A wall-washing robot has a 22 mm stop button with an M22 x 1 thread and a 25 mm head, and this part carries it on a 3 mm sheet plate at one corner of the frame. Taking the button's axis as datum, the sheet has a 23 mm hole there and four M2.5 threads at ±13 mm along the robot and ±12 mm across it; a cover wall stands 17.6 mm inboard, and the flange at its foot reaches out to 16 mm from the axis, its top 0.4 mm below the sheet's. The cover goes on and comes off straight up, with the button in place. People hit the button with a gloved hand, outdoors and in spray, and 200 are needed a year.

The sheet is too thin to hold the button's thread well, so the part supplies the thread: M22 x 1 through 5 mm, which gives five turns. I mill it from 6061-T6 flat bar, black anodised against the spray.

The plate is 34 x 30.6 mm, which puts its inboard edge 15.3 mm from the axis, 2.3 mm clear of the cover's wall and 0.7 mm clear of its flange. At a width of 32 mm the edge would be flush with the flange, which would have no gap to pass the plate when the cover is lifted, and could catch on it. The outboard edge is also 15.3 mm from the axis, because the plate can be screwed on either way round. Only a 29 mm round boss has the full 5 mm, and it fully supports the 25 mm button head. Around it the flange is 3.5 mm thick. An M2.5 x 6 screw therefore reaches 2.5 mm into the 3 mm sheet without standing out below, and its 1.4 mm dome head stays just under the top of the boss. The 2.9 mm screw holes leave 2.55 mm of metal to the ends of the plate and 1.85 mm to its inboard and outboard edges.

CAD program (CadQuery, mm):

```python
"""Button plate."""

import cadquery as cq

CLEAR = {2.5: 2.9, 3: 3.4, 4: 4.5, 5: 5.5, 6: 6.6}
BUTTON_PLATE = (34, 30.6, 5)  # its width lets the cover's flange pass with a gap of 0.7
BUTTON_BOSS, BUTTON_FLANGE = 29, 3.5
BUTTON_SCREWS = [(13, 12), (13, -12), (-13, -12), (-13, 12)]

length, width, thickness = BUTTON_PLATE
plate = (
    cq.Workplane("XY")
    .rect(length, width)
    .extrude(BUTTON_FLANGE)
    .edges("|Z")
    .fillet(3)
)
boss = (
    cq.Workplane("XY")
    .workplane(offset=BUTTON_FLANGE)
    .circle(BUTTON_BOSS / 2)
    .extrude(thickness - BUTTON_FLANGE)
)
plate = (
    plate.union(boss)
    .faces(">Z")
    .workplane(origin=(0, 0, thickness))
    .hole(22)  # M22 x 1 for the stop button
    .pushPoints(BUTTON_SCREWS)
    .hole(CLEAR[2.5])
)

result = plate
```
